- Turns a switch by hand, 90 degrees clockwise from OFF. It takes three padlocks with 4 to 6 mm shackles at OFF, none elsewhere.
- Heights count from the shroud's deck, angles from the right at OFF.
- Hub: 12 mm round with flats 4.6 mm from the axis at 0 and ±90 degrees, up to 9 mm; then a 6.4 mm post to 17 mm, taking a 2.9 x 13 screw.
- Shroud's ring: bore 58 mm, with windows 9 mm wide from the deck up. Those at 0 and 180 degrees are 12 mm high, the arched one at -35 is 8.5.
- Two stop lugs, radius 23 to 25.4 mm, 4 mm high. Their ends lie 5.8 mm beside the radii at 0 and 90, and at 180 and 235 degrees.
- Fixed screw heads: radius 8.5 to 15.1 mm, 3.9 mm high.
- Front at most 40.5 mm up.
- 4 N m at either stop; 50,000 a year.

Padlocks and hard turns both end in this part, so I mould it in polycarbonate, which is tough.

Three pockets, each 8 mm wide and open to the front, face the shroud's windows at OFF. The floors at 0 and 180 degrees are 5.7 mm high and leave 6.3 mm for a 6 mm shackle. On the way to ON the first of them passes the arched window, where only 8.5 - 5.7 = 2.8 mm stays open, too little for 4 mm. The arch's own pocket has its floor at 1.8 mm. At ON no pocket meets a window.

The pockets' walls, 1.8 mm thick, are also the stops. They are 11.6 mm apart outside, which matches the lugs' ends. Two lugs share 4,000 / 24.2 = 165 N.

The disc is 57.4 mm across and turns in the ring with 0.3 mm to spare. The grip is 56 mm long, so 4 N m takes about 71 N at each end. Disc and grip are cored from behind to walls of about 2 mm. The socket copies the hub's three flats, so the knob fits one way only.

CAD program (build123d, mm):

```python
"""Knob. The shroud's deck, from which the brief counts heights, is at z = 18."""

from build123d import *

DRAFT = 0.5
ROUND_DRAFT = 0.7
FIT = 0.2
WALL = 1.8
SIDES = (-1, 1)
SCREW_HOLE = 3.2
SKIN = 2
DRIVE_D = 12
DRIVE_FLAT = 4.6
DRIVE_TOP = 27
POST_D = 6.4
POST_TOP = 35
SHROUD_TOP = 18
RING_BORE = 58
ARCH_AT = -35
LOCK_POCKET = (21, 8)
LOCKS = ((ARCH_AT, 19.8), (0, 23.7), (180, 23.7))  # angle and floor of each pocket; a high floor shuts the arch as it passes, so they lock at OFF only
KNOB_D, KNOB_Z, KNOB_TOP, KNOB_SEAT = RING_BORE - 0.6, SHROUD_TOP + 0.3, 32, POST_TOP + 2.5
GRIP_L, GRIP_W, GRIP_END, GRIP_TOP, GRIP_DRAFT = 56, 13.5, 7.5, 49.5, 4


def up(z):
    return Plane.XY.offset(z)


def down(z):
    """A sketch plane that faces the back; its y runs against Y."""
    return Plane((0, 0, z), x_dir=(1, 0, 0), z_dir=(0, 0, -1))


def span(x0, x1, y0, y1, mode=Mode.ADD):
    """A rectangle given by its edges."""
    with Locations(((x0 + x1) / 2, (y0 + y1) / 2)):
        Rectangle(abs(x1 - x0), abs(y1 - y0), mode=mode)


def drive_plan(grow):
    """Round with three flats, so that the knob fits one way only."""
    flat = DRIVE_FLAT + grow
    with BuildSketch(mode=Mode.PRIVATE) as plan:
        Circle(DRIVE_D / 2 + grow)
        span(-DRIVE_D, flat, -flat, flat, Mode.INTERSECT)
    return plan.sketch


def grip_plan(inset):
    x, y = GRIP_END / 2 - inset, GRIP_L / 2 - inset
    with BuildSketch(mode=Mode.PRIVATE) as plan:
        with BuildLine():
            for s in SIDES:
                ThreePointArc((s * x, -s * y), (s * (GRIP_W / 2 - inset), 0), (s * x, s * y))
                Line((s * x, s * y), (-s * x, s * y))
        make_face()
    return plan.sketch


with BuildPart() as knob:
    with BuildSketch(up(KNOB_Z)):
        Circle(KNOB_D / 2)
    extrude(amount=KNOB_TOP - KNOB_Z, taper=1)
    with BuildSketch(up(KNOB_TOP)):
        add(grip_plan(0))
    extrude(amount=GRIP_TOP - KNOB_TOP, taper=GRIP_DRAFT)
    fillet([e for e in knob.edges() if e.center().Z > KNOB_TOP + 1], 1.2)
    # Shackle pockets, open to the front and to the shroud's windows
    for angle, floor in LOCKS:
        with BuildSketch(down(KNOB_TOP)), PolarLocations(KNOB_D / 2, 1, -angle):
            SlotOverall(*LOCK_POCKET)
        extrude(amount=KNOB_TOP - floor, taper=1, mode=Mode.SUBTRACT)
    # Cored from behind, round the pockets and under the high floors
    with BuildSketch(up(KNOB_Z)):
        Circle(KNOB_D / 2 - SKIN)
        for angle, _ in LOCKS:
            with PolarLocations(KNOB_D / 2, 1, angle):
                SlotOverall(*[size + 2 * WALL for size in LOCK_POCKET], mode=Mode.SUBTRACT)
    extrude(amount=KNOB_TOP - SKIN - KNOB_Z, taper=1, mode=Mode.SUBTRACT)
    for angle, floor in LOCKS[1:]:
        with BuildSketch(up(KNOB_Z)):
            with PolarLocations(KNOB_D / 2, 1, angle):
                SlotOverall(*LOCK_POCKET)
            Circle(KNOB_D / 2 - SKIN, mode=Mode.INTERSECT)
        extrude(amount=floor - SKIN - KNOB_Z, taper=1, mode=Mode.SUBTRACT)
    with BuildSketch(up(KNOB_TOP - SKIN)):
        add(grip_plan(SKIN))
        Rectangle(GRIP_W, 2 * (DRIVE_FLAT + SKIN) + 0.1, mode=Mode.SUBTRACT)
    extrude(amount=GRIP_TOP - KNOB_TOP, taper=GRIP_DRAFT - 1, mode=Mode.SUBTRACT)
    # Boss with the sockets for the hub's drive and post, and the screw's well
    with BuildSketch(down(KNOB_TOP - SKIN)):
        add(drive_plan(SKIN))
    extrude(amount=KNOB_TOP - SKIN - KNOB_Z, taper=1)
    with BuildSketch(up(KNOB_Z)):
        add(drive_plan(0.05))
    extrude(amount=DRIVE_TOP + FIT - KNOB_Z, taper=DRAFT, mode=Mode.SUBTRACT)
    with BuildSketch(up(DRIVE_TOP)):
        Circle(POST_D / 2 + FIT)
    extrude(amount=POST_TOP - DRIVE_TOP, taper=ROUND_DRAFT, mode=Mode.SUBTRACT)
    with BuildSketch(down(GRIP_TOP)):
        Circle(3.3)
    extrude(amount=GRIP_TOP - KNOB_SEAT, taper=DRAFT, mode=Mode.SUBTRACT)
    Hole(SCREW_HOLE / 2)

result = knob.part
```
